Needed: the load-bearing core of a toy robot's left thigh, 30,000 a year. The origin is the hip axis. Y points up, away from the knee, X to the rear and Z outward.

- Hip pin: 6 mm at its tip, Z −6.4 to 4.6, tapering 0.6 degrees.
- Knee at (0, −38): a brass bush is pressed in. Its 7 mm shank spans Z −6.5 to 2.5, where a 7.9 mm head begins.
- Drive line: from the hip, 6.5 degrees forward of Y. A 4 mm crank pin (Z −1.7 to 2.1) circles at 6.5 mm radius about a point 17.5 mm up it. The hip itself moves 0.9 mm up and down. A clutch lets the crank turn when it is forced with 120 mN m.
- Arm: a 3.2 mm slot at Z 7.3 to 9.2 must be driven from 30.5 mm up the line.
- Stops: at each end of the leg's stroke one stands 4.5 mm to the side of the line, 31.5 to 34.5 mm up.
- Two thigh shells screw on at (−1.3, −16) and (−1.3, −27). From Y −1 down, the inside of their front wall lies at X −5.2.

A child may push the knee with 70 N. Joints are greased.

One acetal moulding does the work of lever, bearing and arm drive, and slides on its hip and crank pins without bushes.

The crank pin runs in a slot 4.2 mm wide. Its end centres lie 9.8 and 25.2 mm from the hip, 0.3 mm past the pin's reach with the hip's lift counted. A leg that is forced in mid-stroke turns the crank and slips the clutch. At the stroke's end it cannot, and 70 N at the knee puts up to 70 × 38/15.9 = 167 N on that slot. The fork is 34.5 mm long and 8.6 mm wide at its tip, so the tip meets the stops after 0.2 mm and they share the load. Beside the slot 8.6 mm is too little: it leaves sides 2.2 mm wide and 6.1 mm deep with their rails, and 70 N at the knee bends such sides to about 81 MPa if the stop takes it all and 127 MPa if the pin does, where acetal yields at about 65 MPa. From 1 to 30 mm up the line the fork is therefore 11 mm wide. Its sides there are 3.4 mm wide, and even the pin alone causes only some 127 × (2.2/3.4)² = 53 MPa. The wide part ends 1.5 mm short of the stops. Below the hip, where FORK_W also sets the width, the 8.6 mm stays: half of 11 mm is 5.5 mm, and the shells' front wall is only 5.2 mm away.

The fork's web is 3 mm thick, and rails rise 3.1 mm from it against sideways bending, 3.3 mm wide beside the slot and 2.1 mm at the tip. Below the hip the web is 4 mm thick, backed by a rear rail 3 mm wide and 10.8 mm deep. The hip hub is also 10.8 mm long, to keep the leg from tilting on its pin.

A 3 mm pin at the top drives the arm. Sockets locate the shells' screw bosses.

The model, in OpenSCAD:

```openscad
// Left leg link.
// The thigh's bone: its fork rides on the crank pin, and the pin at its top swings the arm. Rails stiffen it sideways

$fn = 96;
eps = 0.01;

PIN_DRAFT = 0.6;
LEAD_IN = 0.3;
RUN = 0.2;
CLEAR_D = 2.2;
BOSS_D = 4.4;
CAM_AT = [-2, 27.5];
CRANK_R = 6.5;
CRANK_D = 4;
LIFT = 0.9;
HUB_Z = [13, 23.8];
HIP_PIN_D = 6;
HIP_HUB_D = 9.2;
LEG_X = 19.2;
HIP_AT = [CAM_AT[0], 10];
THIGH_L = 38;
THIGH_RAKE = -6.5;
LINK_T = 3;
FORK_W = 8.6;
// beside the crank pin's slot: the width, and its two ends up the line; the tip stays narrow for the stops
FORK_WIDE_W = 11;
FORK_WIDE = [1, 30];
RAIL_W = 2.1;
ARM_PIN_R = 30.5;
ARM_PIN_D = 3;
FORK_L = 34.5;
REAR_RAIL_W = 3;
THIGH_SCREWS = [[-1.3, -16], [-1.3, -27]];
LINK_FLOOR = -0.3;
BONE_W = 9.7;
BONE_BACK = -2.5;
BUSH_D = 7.9;
BUSH_SHANK_D = 7;
KNEE_HUB_D = 10.2;
KNEE_HUB_L = 5;
ARM_CAM_Z = [26.5, 28.4];

half = FORK_W / 2;
inner = FORK_W / 2 - RAIL_W;
rise = CAM_AT[1] - HIP_AT[1];
throw = CRANK_R + LIFT + 0.3;
knee = [0, -THIGH_L];
rail_top = HUB_Z[1] - LEG_X;
hub_end = HUB_Z[0] - LEG_X;
window_r = 1;

module rake() {
    rotate([0, 0, -THIGH_RAKE]) children();
}

// A rectangular block from z = 0 up, narrowing by taper
module block(x0, x1, y0, y1, h, taper = 0) {
    w = x1 - x0;
    l = y1 - y0;
    draw = 2 * h * tan(taper);
    translate([(x0 + x1) / 2, (y0 + y1) / 2, 0])
        linear_extrude(height = h, scale = [1 - draw / w, 1 - draw / l])
            square([w, l], center = true);
}

// A hole along +z, d across at the far end, with a lead-in at the mouth
module bore(d, l, taper = 0) {
    wide = d + 2 * l * tan(taper);
    rotate_extrude()
        polygon([
            [0, -eps],
            [wide / 2 + LEAD_IN + eps, -eps],
            [wide / 2, LEAD_IN],
            [d / 2, l],
            [d / 2, l + eps],
            [0, l + eps]
        ]);
}

module hub(h, taper = 0) {
    cylinder(h = h, d1 = HIP_HUB_D, d2 = HIP_HUB_D - 2 * h * tan(taper));
}

module bone() {
    hull() {
        circle(d = HIP_HUB_D);
        translate(knee) circle(d = BONE_W);
    }
}

module rear_rail(h, taper = 0) {
    bush_r = (BUSH_D + 0.4) / 2;
    difference() {
        block(inner, inner + REAR_RAIL_W, 1.5 - THIGH_L, -1, h, taper);
        translate([knee[0], knee[1], -eps])
            cylinder(h = h + 2 * eps, r1 = bush_r, r2 = bush_r + h * tan(taper));
    }
}

module fork(h, taper = 0) {
    hub(h, taper);
    rake() {
        block(-half, half, 0, FORK_L, h, taper);
        block(-FORK_WIDE_W / 2, FORK_WIDE_W / 2, FORK_WIDE[0], FORK_WIDE[1], h, taper);
    }
    block(-half, half, -12.5, 0, h, taper);
}

// A window between the rails, widening upwards
module window(y0, y1, h, taper) {
    hull()
        for (x = [-inner + window_r, inner - window_r], y = [y0 + window_r, y1 - window_r])
            translate([x, y, -eps])
                cylinder(h = h + 2 * eps, r1 = window_r, r2 = window_r + h * tan(taper));
}

module rails(h, taper) {
    difference() {
        fork(h, taper);
        rake() {
            window(HIP_HUB_D / 2, ARM_PIN_R - 1.8, h, taper);
            window(ARM_PIN_R + 1.8, FORK_L + 2, h, taper);
        }
        // open on the rear side, where the rear rail takes over
        translate([0, 0, -eps])
            block(-inner, half + 1, -13, -HIP_HUB_D / 2, h + 2 * eps, -taper);
    }
    rear_rail(h, taper);
}

module arm_pin() {
    tip = ARM_CAM_Z[1] - LEG_X;
    rotate_extrude()
        polygon([
            [0, 0],
            [ARM_PIN_D / 2, 0],
            [ARM_PIN_D / 2, tip - LEAD_IN],
            [ARM_PIN_D / 2 - LEAD_IN, tip],
            [0, tip]
        ]);
}

module crank_slot() {
    r = (CRANK_D + RUN) / 2;
    rake() {
        hull()
            for (y = [rise - throw, rise + throw])
                translate([0, y, -LINK_T / 2 - eps])
                    cylinder(h = LINK_T + 2 * eps, r = r);
        hull()
            for (y = [rise - throw, rise + throw])
                translate([0, y, -LINK_T / 2 - eps])
                    cylinder(h = LEAD_IN + eps, r1 = r + LEAD_IN + eps, r2 = r);
    }
}

module thigh_screws() {
    for (at = THIGH_SCREWS)
        translate(at) {
            translate([0, 0, LINK_FLOOR])
                cylinder(h = LINK_T / 2 - LINK_FLOOR + eps, d = BOSS_D + RUN);
            translate([0, 0, BONE_BACK - eps])
                cylinder(h = LINK_FLOOR - BONE_BACK + 2 * eps, d = CLEAR_D);
        }
}

module leg_link() {
    difference() {
        union() {
            translate([0, 0, -LINK_T / 2]) {
                fork(LINK_T);
                rear_rail(LINK_T);
            }
            translate([0, 0, BONE_BACK])
                linear_extrude(height = LINK_T / 2 - BONE_BACK) bone();
            translate([0, 0, LINK_T / 2])
                rails(rail_top - LINK_T / 2, PIN_DRAFT);
            translate([0, 0, -LINK_T / 2])
                mirror([0, 0, 1]) {
                    hub(-LINK_T / 2 - hub_end, PIN_DRAFT);
                    rear_rail(-LINK_T / 2 - hub_end, PIN_DRAFT);
                }
            translate([knee[0], knee[1], -KNEE_HUB_L / 2])
                cylinder(h = KNEE_HUB_L, d = KNEE_HUB_D);
            rake() translate([0, ARM_PIN_R, 0]) arm_pin();
        }
        crank_slot();
        translate([0, 0, hub_end])
            bore(HIP_PIN_D + RUN, HUB_Z[1] - HUB_Z[0], PIN_DRAFT);
        // the knurled knee bush is pressed in up to its head
        translate([knee[0], knee[1], KNEE_HUB_L / 2])
            mirror([0, 0, 1]) bore(BUSH_SHANK_D - 0.04, KNEE_HUB_L);
        thigh_screws();
    }
}

leg_link();
```
